Design the block that guides a sprung jaw, which clamps a microplate by its rear edge. One sits on the source stage and one on a gripper that turns upside down: 400 a year.

Lengths are measured backward from the plate's rear edge, heights from the mounting face. The jaw hangs on two stainless rods, 5.92 mm thick, 40 mm apart and 9 mm high. With a plate clamped, the jaw's back is at 7.8 mm and the catch on the rods' far ends is at 57.8 mm. The jaw opens by about 5 mm. Without a plate, the catch must stop on your part within another millimetre.

A spring on each rod, 8 mm across, 35 mm long when free and 0.54 N/mm, pushes the jaw away from the guide. The pair should clamp with 10 to 11 N.

The assembly passes under a bar 19.5 mm above the mounting face and through a window 157 mm wide. It is wiped with ethanol and isn't greased.

The springs and the catch set the two end faces. With the front face at 33 mm, each spring is squeezed 35 - 25.2 = 9.8 mm, and the pair clamps with 2 x 0.54 x 9.8 = 10.6 N. The rear face at 57 mm stops the catch after 0.8 mm when no plate is there.

That leaves 24 mm for the bores, four times the rod's thickness. They are 6 mm, so a rod has 0.08 mm of play and the jaw can stray about 0.15 mm at the plate's edge. I leave out bushings: the block is milled from 6061 and nickel-plated, which gives the rods a harder surface than bare aluminium.

The block is 18 mm high and passes the bar with 1.5 mm to spare. Its two M4 screws are therefore sunk 4 mm; heads on top would reach 22 mm and hit the bar. The block is 142 mm wide, with the screws 62 mm either side of the middle, well clear of rods and springs.

CAD program (CadQuery, mm):

```python
"""Jaw guide."""

import cadquery as cq

CLEAR = {3: 3.4, 4: 4.5, 5: 5.5, 8: 9}
COUNTERBORE = {3: 6.2, 4: 8, 5: 10, 8: 15}

RODS = [(-20, 9), (20, 9)]
GUIDE_Y = (33, 57)
GUIDE_HALF = 71
GUIDE_H = 18
GUIDE_SCREWS = [(-62, 45), (62, 45)]


def make_jaw_guide():
    return (
        cq.Workplane("XY")
        .center(0, sum(GUIDE_Y) / 2)
        .rect(2 * GUIDE_HALF, GUIDE_Y[1] - GUIDE_Y[0])
        .extrude(GUIDE_H)
        .edges("|Z")
        .fillet(2)
        .faces("<Y")
        .workplane(origin=(0, 0, 0))
        .pushPoints(RODS)
        .hole(6)
        .faces(">Z")
        .workplane(origin=(0, 0, 0))
        .pushPoints(GUIDE_SCREWS)
        .cboreHole(CLEAR[4], COUNTERBORE[4], 4)
    )


result = make_jaw_guide()
```
